A suction-cup stem on the centre line of a board gripper needs a carrier between two frame tubes that are 200 mm apart. Take the stem's axis as origin, with y along the tubes. The stem's M30 x 1.5 threaded sleeve passes through and is clamped by two nuts, 36 mm across flats. Below lie M5 threads at x = ±78, y = 60 and -30. A small hose bracket stands on top, with 5.5 mm holes at x = ±24, y = 95, and its foot ends at y = 115. The board pulls down with 500 N and pushes sideways with 200 N, about 200 mm below the carrier. Yearly need: 75.

Everything this part meets is flat, so it is a flat plate: 5 mm mild steel, cut by laser, with two M5 threads for the hose bracket. At 184 mm wide it drops between the tubes with 8 mm free on each side. It reaches from y = -48 to 122, which covers the front screws and the bracket's whole foot.

The stem hole is 30.5 mm, so the sleeve goes through without turning and its nuts do the clamping. The weakest line runs across that hole, where 139.5 mm of plate is left. Taken as a beam between the screw rows, 500 N x 156 mm / 4 gives 34 MPa. The side push adds 40 N m, half to each side, another 34 MPa. The sum of 68 MPa is well below the 235 MPa yield. Corners have 8 mm radii. Two slots of 10 x 28 mm lie beside the stem.

The part in FreeCAD (millimetres):

```python
"""Carrier plate."""

import FreeCAD as App
import Part
from FreeCAD import Vector

SIDES = (-1, 1)
M5 = (5, 0.8, 4.2)
M5_CLEAR = 5.5
CENTRE_X = 620
DECK_T = 5
DECK_R = 8
DECK_HOLE_X, DECK_HOLE_Y = [515 + 45 * k for k in range(7)], 78
CARRIER_W, CARRIER_BACK, CARRIER_FRONT = 184, 122, 48
CARRIER_SCREWS = [(side * DECK_HOLE_Y, CENTRE_X - x) for side in SIDES for x in DECK_HOLE_X[1:4:2]]
CARRIER_SLOT_X, CARRIER_SLOT_Y = 32, 35
SLOT_L, SLOT_W = 28, 10
WINDOW_R = 2
ANGLE_BEHIND = 113
ANGLE_SCREWS = [(side * 24, -18) for side in SIDES]
SLEEVE_HOLE = 30.5


def rounded_box(x, y, width, length, radius):
    box = Part.makeBox(width, length, DECK_T, Vector(x - width / 2, y - length / 2, 0))
    uprights = [e for e in box.Edges if e.BoundBox.ZLength > DECK_T / 2]
    return box.makeFillet(radius, uprights)


def hole(x, y, diameter):
    return Part.makeCylinder(diameter / 2, DECK_T, Vector(x, y, 0))


def carrier_blank():
    blank = rounded_box(0, (CARRIER_BACK - CARRIER_FRONT) / 2, CARRIER_W, CARRIER_BACK + CARRIER_FRONT, DECK_R)
    cuts = [hole(0, 0, SLEEVE_HOLE)]
    cuts += [rounded_box(side * CARRIER_SLOT_X, CARRIER_SLOT_Y, SLOT_W, SLOT_L, WINDOW_R) for side in SIDES]
    cuts += [hole(x, y, M5_CLEAR) for x, y in CARRIER_SCREWS]
    return blank.cut(cuts)


CARRIER_TAPS = [(x, ANGLE_BEHIND + y) for x, y in ANGLE_SCREWS]

plate = carrier_blank().cut([hole(x, y, M5[0]) for x, y in CARRIER_TAPS])

result = plate
Part.show(result)
```
